This plug closes one end of a dry ballast tube under a small underwater drone and hangs the tube from a bracket; 600 are needed a year. Measured outward from the tube's end, the bracket's face stands at 1.7 mm and has a blind hole on the tube's axis, 8.2 mm across and 6.5 mm deep; the tube is 22 mm outside, with a seat of 20.2 mm bore, 6.5 mm deep, that widens to 20.8 mm over its last 0.8 mm, and loose ballast begins 6.3 mm inside. The tube weighs up to 0.45 kg when full, must stay dry in sea water at 10 bar, and is opened now and then to change the ballast.

At depth the water pushes the plug inward with π/4 × 20.2² × 1 = 320 N. A 22 mm flange, 1.5 mm thick, passes that to the tube's end. It leaves 0.2 mm to the bracket, so the plug can't creep out and needs no thread or glue.

The 20 mm spigot is 6 mm long, 0.3 mm short of the ballast. Its groove is 17.8 mm across at the floor, which leaves 1.2 mm for a 1.5 mm O-ring: 20 % squeeze. The groove starts 2.3 mm below the flange, past the seat's widened mouth.

The pin is 7.8 mm across and reaches 6 mm beyond the flange. It slips into the bracket's hole with 0.7 mm free at its end, and gives a grip to pull the plug by.

All of it is round, so it is turned from 22 mm 6061-T6 bar and anodised against sea water.

CAD program (FreeCAD, mm):

```python
"""Skid plug. Its flange lies on the tube's end at z = 0, and its pin points to +z."""

import FreeCAD as App
import Part
from FreeCAD import Vector

SKID_D = 22
SKID_PIN_D = 8
SKID_PIN_L = 6
SKID_PLAY = 0.2
PLUG_D, PLUG_L, PLUG_FLANGE = 20, 6, 1.5        # the hangers keep the plugs in
PLUG_GROOVE, PLUG_GROOVE_AT = (17.8, 2), 2.3    # groove for a 17.5 x 1.5 O-ring, squeezed 20 %

body = Part.makeCylinder(PLUG_D / 2, PLUG_L, Vector(0, 0, -PLUG_L))
flange = Part.makeCylinder(SKID_D / 2, PLUG_FLANGE)
pin = Part.makeCylinder((SKID_PIN_D - SKID_PLAY) / 2, SKID_PIN_L, Vector(0, 0, PLUG_FLANGE))
plug = body.multiFuse([flange, pin]).removeSplitter()

rims = [e for e in plug.Edges
        if abs(e.CenterOfMass.z + PLUG_L) < 1e-4
        or abs(e.CenterOfMass.z - PLUG_FLANGE - SKID_PIN_L) < 1e-4]
plug = plug.makeChamfer(0.5, rims)

groove_base = Vector(0, 0, -PLUG_GROOVE_AT - PLUG_GROOVE[1])
groove = Part.makeCylinder(PLUG_D, PLUG_GROOVE[1], groove_base).cut(
    Part.makeCylinder(PLUG_GROOVE[0] / 2, PLUG_GROOVE[1], groove_base))
plug = plug.cut(groove)

result = plug
Part.show(result)
```
